Two of these hold the hinge pins of a rider's folding platform at the back of a truck.

Datum: x back from the fork face, z from the floor.

- Mounting face: the truck's flat rear at x 945, from z 30 to z 190.
- Hinge axis at (985, 118). The Ø20 pin turns in a flanged bush, 23 outside and 12 long under its flange.
- The two bushes must line up after assembly.
- An M12 proximity switch at (974, 84) looks through at the platform's arm on one side.
- The moving platform stays outside a radius of 30 about the axis.
- When the rider steps on a rear corner, one lug takes up to 7 kN rearward and 1.8 kN down.
- 1,200 a year, from one shape for both sides.

The 7 kN tries to pull the lug off the truck, so it needs a long root. It is S355 plate, laser cut and welded to the rear face from z 36 to z 140, a root of 104.

The plate is 12 thick, which matches the bush. The pin then bears on 20 x 12 mm², or 29 MPa. Above the bush 9.3 of steel remains. It carries half the pull, 3,500 / (9.3 x 12) = 31 MPa. The least steel, 4.7 behind the bush, sees 7,000 / (2 x 4.7 x 12) = 62 MPa in shear.

The rear end is rounded at 24 and reaches less than 17 behind the axis, well inside the platform's radius of 30. Below the bush the edge slopes back toward the root, and it still leaves room for the switch hole.

Welding pulls the lugs out of line, so the 23 bore is reamed through both together afterwards. The program draws it finished; the cutting file must have it at 22, which leaves 0.5 all round. A boring bar through both lugs first brings the holes into line at 22.7, since a reamer only follows the hole it finds, and the reamer takes the last 0.3. Both lugs have the switch hole, although only one is used, so a single cutting file serves.

CAD program (build123d, mm):

```python
"""Hinge lug, drawn flat: x is the brief's x, y is its height z, and z runs through the plate's thickness."""

import math
from build123d import *

REAR = 945
HINGE_X = 985
HINGE_Z = 118
HINGE_LUG_T = 12
HINGE_BUSH_D = 23
PLATFORM_SENSOR = (974, 84)
Z = Vector(0, 0, 1)
UPRIGHT = (Align.CENTER, Align.CENTER, Align.MIN)


def rounded_path(points, radii, closed):
    """Lines through the points, with an arc of its radius at each corner."""
    points, edges, spans = [Vector(p) for p in points], [], []
    for k, (p, r) in enumerate(zip(points, radii)):
        if not r:
            spans.append((p, None, p))
            continue
        u, v = (points[k - 1] - p).normalized(), (points[(k + 1) % len(points)] - p).normalized()
        half = math.acos(u.dot(v)) / 2
        spans.append((p + u * (r / math.tan(half)), p + (u + v).normalized() * (r / math.sin(half) - r), p + v * (r / math.tan(half))))
    for k, (start, middle, end) in enumerate(spans):
        if middle is not None:
            edges.append(Edge.make_three_point_arc(start, middle, end))
        if (closed or k + 1 < len(spans)) and (end - spans[(k + 1) % len(spans)][0]).length > 1e-6:
            edges.append(Edge.make_line(end, spans[(k + 1) % len(spans)][0]))
    return Wire(edges)


def anticlockwise(points):
    area = sum(a[0] * b[1] - a[1] * b[0] for a, b in zip(points, points[1:] + points[:1]))
    return points if area > 0 else points[::-1]


def sketch(points, z=0):
    """A face through corners (x, y) or (x, y, radius)."""
    points = anticlockwise(list(points))
    return Face(rounded_path([(*p[:2], z) for p in points], [p[2] if len(p) > 2 else 0 for p in points], True))


def at(point, way=Z):
    return Plane(point, z_dir=way).location


def post(d, length, *spots, way=Z, mode=Mode.ADD):
    with Locations(*(at(spot, way) for spot in spots)):
        Cylinder(d / 2, length, align=UPRIGHT, mode=mode)


def hole(d, depth, *spots, way=Z):
    post(d, depth, *spots, way=way, mode=Mode.SUBTRACT)


with BuildPart() as p:
    extrude(sketch([(REAR, 36), (962, 36, 8), (990, 66, 15), (HINGE_X + 23, HINGE_Z + 22, 24), (REAR, HINGE_Z + 22)]), HINGE_LUG_T)
    hole(HINGE_BUSH_D, HINGE_LUG_T, (HINGE_X, HINGE_Z))
    hole(12, HINGE_LUG_T, PLATFORM_SENSOR)

result = p.part
```
